One board at the back of a table-top spinning wheel holds the flyer's tail, the motor and the brake. Positions are from the centreline, seen from the front, and above the table.

- Flyer, 246 up: a 22 x 6 mm bearing that lifts out upward, its front face 3 mm inside the board's; a 10 mm nut collar passes behind it. A leaning hand adds 100 N.
- Motor, 113 up: a 103 x 5 mm plate, flush in front; a 42 mm can; M4 screws at ±30, ±30; three 2.9 mm cover screws at radius 32, one on top. Wires pass 45 up.
- Brake: a 9.5 mm knob stem from behind, 50 right, 180 up, its O-ring needing a 10 mm bore; 45.5 left, a 7.9 mm post 212 up and a screw eye 156 up, pulled with 8 N.
- Frame: 6 mm dowels in front, 88.5 out, 33 and 65 up; feet 10 high, 113 out.

300 a year.

Nearly everything here is a hole or a pocket in a flat board, which suits 15 mm birch plywood on a router, worked from both faces. The top edge lies at the flyer's axis, so the bearing drops into an open saddle 22.4 mm across. Its pocket is 9.3 deep: 3 in front, 6 for the bearing and 0.3 of float. The back of the pocket is a cone narrowing to 16 mm, which guides the bearing in and lets the nut's collar through.

The motor plate lies in a recess of 104.5, 5 deep. That leaves 10 mm of wood for its screws to clamp, and a 46 mm opening clears the can.

A square plywood edge would shave the knob's O-ring, so its 10 mm bore opens to 12 at the back through a 20 degree lead-in with rounded edges. The post gets a blind hole of 8 x 11 for glue. The outline spreads from 76 at the top to 250 at the feet, for stance. Varnish finishes it.

The part in CadQuery (millimetres):

```python
"""Rear upright, lying on its back: x runs to the right of the centreline, y up from the table, z from the back face to the front."""

import math
import cadquery as cq

PLY = 15
FOOT_H = 10
FOOT_X = 113
WIDTH, TOP_W, SHOULDER_Z, AXIS_Z = 250, 76, 88, 246  # the flyer's axis lies in the uprights' top edge
TOP_R, SHOULDER_R, EASE = 8, 5, 1
REAR_Y = 338  # inner face of the rear upright
RAIL_X = 81
FIT = 0.2
DOWEL_D = 6
DOWEL_FACE = 10
DOWELS = [(side * (RAIL_X + PLY / 2), z) for side in (1, -1) for z in (33, 65)]
PILOT_DEEP = 11.5
CLEAR_D = 3.2
FOOT_PILOT_D, FOOT_PILOT_DEEP = 2.5, 18
B6900 = (10, 22, 6)
REAR_SEAT_Y, REAR_RELIEF_D = REAR_Y + 3, 16  # front face of the rear 6900
REAR_FLOAT = 0.3
REAR_POCKET = REAR_SEAT_Y - REAR_Y + B6900[2] + REAR_FLOAT
SADDLE_AT = (0, AXIS_Z + FIT)
REAR_SADDLE_D = B6900[1] + 2 * FIT
MOTOR_Z = 113
PLATE_T = 5
RECESS_D = 104.5
MOTOR_HOLE_D, WIRE_HOLE_D, WIRE_Z = 46, 12, 45
PLATE_SCREWS = [(x, y) for x in (30, -30) for y in (30, -30)]  # M4, from behind the upright
COVER_SCREW_R = 32
COVER_SCREWS = [(COVER_SCREW_R * math.sin(math.radians(a)), COVER_SCREW_R * math.cos(math.radians(a))) for a in (0, 120, 240)]
BRAKE_GROOVE_D = 90
BAND_D = 1
BAND_R = (BRAKE_GROOVE_D + BAND_D) / 2
ANCHOR_Z, EYE_PILOT_D = 156, 1.6  # screw eye for the spring
POST_Z = 212
POST_HOLE_D = 8
POST_DEEP = 11
ANCHOR_AT, POST_AT = (-BAND_R, ANCHOR_Z), (-BAND_R, POST_Z)
KNOB_X = 50
KNOB_Z = 180
KNOB_HOLE_D = 10
KNOB_MOUTH_D, KNOB_MOUTH_ANGLE, KNOB_MOUTH_R = 12, 20, 0.5  # the O-ring's lead-in to ISO 3601-2, under the knob's head
MOTOR_CLEAR_D = 4.5

half = [(WIDTH / 2, FOOT_H), (WIDTH / 2, SHOULDER_Z), (TOP_W / 2, AXIS_Z)]
outline = (
    cq.Sketch()
    .polygon([*half, *[(-x, y) for x, y in reversed(half)], half[0]])
    .vertices(">>Y[1]")
    .fillet(SHOULDER_R)
    .reset()
    .vertices(">Y")
    .fillet(TOP_R)
    .reset()
)
upright = cq.Workplane("XY").placeSketch(outline).extrude(PLY)
upright = upright.faces("|Z").edges().chamfer(EASE)

foot_holes = (
    cq.Workplane("XZ", origin=(0, FOOT_H, PLY / 2))
    .pushPoints([(FOOT_X, 0), (-FOOT_X, 0)])
    .circle(FOOT_PILOT_D / 2)
    .extrude(-FOOT_PILOT_DEEP)
)
upright = upright.cut(foot_holes)

# saddle for the 6900 bearing
upright = (
    upright.faces(">Z").workplane(origin=(0, 0, 0))
    .pushPoints([SADDLE_AT]).hole(REAR_SADDLE_D, REAR_POCKET)
)
# its back is a cone, which leads the bearing in
upright = (
    upright.faces(">Z").workplane(offset=-REAR_POCKET, origin=(0, 0, 0))
    .pushPoints([SADDLE_AT]).cskHole(REAR_RELIEF_D, B6900[1], 90)
)

# the knob and its O-ring enter from behind
upright = (
    upright.faces("<Z").workplane(origin=(KNOB_X, KNOB_Z, 0))
    .cskHole(KNOB_HOLE_D, KNOB_MOUTH_D, 2 * KNOB_MOUTH_ANGLE)
)
knob_mouth = cq.selectors.BoxSelector(
    (KNOB_X - KNOB_MOUTH_D / 2, KNOB_Z - KNOB_MOUTH_D / 2, -1),
    (KNOB_X + KNOB_MOUTH_D / 2, KNOB_Z + KNOB_MOUTH_D / 2, PLY / 2),
)
upright = (
    upright.edges(knob_mouth)
    .filter(lambda e: e.geomType() == "CIRCLE")
    .fillet(KNOB_MOUTH_R)
)

upright = (
    upright.faces(">Z").workplane(origin=(0, 0, 0))
    .pushPoints([(0, MOTOR_Z)]).cboreHole(MOTOR_HOLE_D, RECESS_D, PLATE_T)  # the motor plate lies flush
    .pushPoints([(x, MOTOR_Z + y) for x, y in PLATE_SCREWS]).hole(MOTOR_CLEAR_D)
    .pushPoints([(x, MOTOR_Z + y) for x, y in COVER_SCREWS]).hole(CLEAR_D)
    .pushPoints([(0, WIRE_Z)]).hole(WIRE_HOLE_D)
    .pushPoints([ANCHOR_AT]).hole(EYE_PILOT_D, PILOT_DEEP)
    .pushPoints([POST_AT]).hole(POST_HOLE_D, POST_DEEP)
    .pushPoints(DOWELS).hole(DOWEL_D, DOWEL_FACE)
)

result = upright
```
